When a withdrawable circuit breaker rolls 200 mm into its cabinet, a part on each of its flanks lifts the shutters in front of the live contacts. The cabinet's shutter drive runs on faces 82 apart, centred 115 above the rails and reaching out to 319 from the breaker's middle, and the part has to extend to 445 behind the front cover, although the side plate that carries it, with its outer face at 294, ends at 388. That plate offers two M6 threads, 280 and 350 behind the cover and 101 above the rails, on the left as on the right; 3,000 parts are needed a year for indoor use with occasional condensation.

Two running faces 82 apart and a flat back to bolt on make a channel. It is folded from 3 mm DC01 sheet, which takes these bends easily, and zinc-plated. At 3,000 a year laser and brake do the work without a die.

The flanges are 25 deep and fill the space from the side plate at 294 to 319. They also stiffen the rear end, which stands out 95 beyond the last bolt. The channel opens outward, so the bolt heads, 4 high, lie inside it and out of the shutter drive's way.

The threads lie 14 below the ramp's middle. I put 6.6 holes both 14 below and 14 above it, four in all. Turned over, the same piece then fits the other side, and two holes stay empty.

At the rear end part of each flange is folded outward into a tab that stands out by 14. There is also a 10 hole in the web.

CAD program (CadQuery, mm):

```python
"""Shutter ramp. Lifts the cabinet's shutters; turned over, it serves on the left. x = 0 lies on the side plate, y = 0 is the front end, 260 behind the front cover, and z = 0 is the middle, 115 above the rails."""

import cadquery as cq

SIDES = (-1, 1)
CLEAR = {3: 3.4, 4: 4.5, 5: 5.5, 6: 6.6, 8: 9, 10: 11, 12: 13.5, 16: 17.5}  # screw holes, ISO 273
FRAME_HALF = 294
BARRIER_HALF = 319
RAMP_H = 82
RAMP_T = 3
RAMP_FRONT = 260
RAMP_L = 179
RAMP_BOLT_Y, RAMP_BOLT_DROP = (280, 350), 14

half, reach, t = RAMP_H / 2, BARRIER_HALF - FRAME_HALF, RAMP_T

channel = (
    cq.Workplane("XZ")
    .moveTo(reach, half)
    .lineTo(2 * t, half)
    .tangentArcPoint((0, half - 2 * t), relative=False)
    .lineTo(0, 2 * t - half)
    .tangentArcPoint((2 * t, -half), relative=False)
    .lineTo(reach, -half)
    .lineTo(reach, t - half)
    .lineTo(2 * t, t - half)
    .tangentArcPoint((t, 2 * t - half), relative=False)
    .lineTo(t, half - 2 * t)
    .tangentArcPoint((2 * t, half - t), relative=False)
    .lineTo(reach, half - t)
    .close()
    .extrude(-RAMP_L)
)

flap = (
    cq.Workplane("YZ")
    .workplane(offset=3 * t)
    .moveTo(RAMP_L - 4, half - t)
    .lineTo(RAMP_L, half - t)
    .tangentArcPoint((RAMP_L + 2 * t, half + t), relative=False)
    .lineTo(RAMP_L + 2 * t, half + 14)
    .lineTo(RAMP_L + t, half + 14)
    .lineTo(RAMP_L + t, half + t)
    .tangentArcPoint((RAMP_L, half), relative=False)
    .lineTo(RAMP_L - 4, half)
    .close()
    .extrude(reach - 3 * t)
)

bolt_holes = (
    cq.Workplane("YZ")
    .pushPoints([(y - RAMP_FRONT, s * RAMP_BOLT_DROP) for y in RAMP_BOLT_Y for s in SIDES])
    .circle(CLEAR[6] / 2)
    .extrude(t)
)
middle_hole = cq.Workplane("YZ").center(RAMP_L - 25, 0).circle(10 / 2).extrude(t)

result = channel.union(flap).union(flap.mirror("XY")).cut(bolt_holes).cut(middle_hole)
```
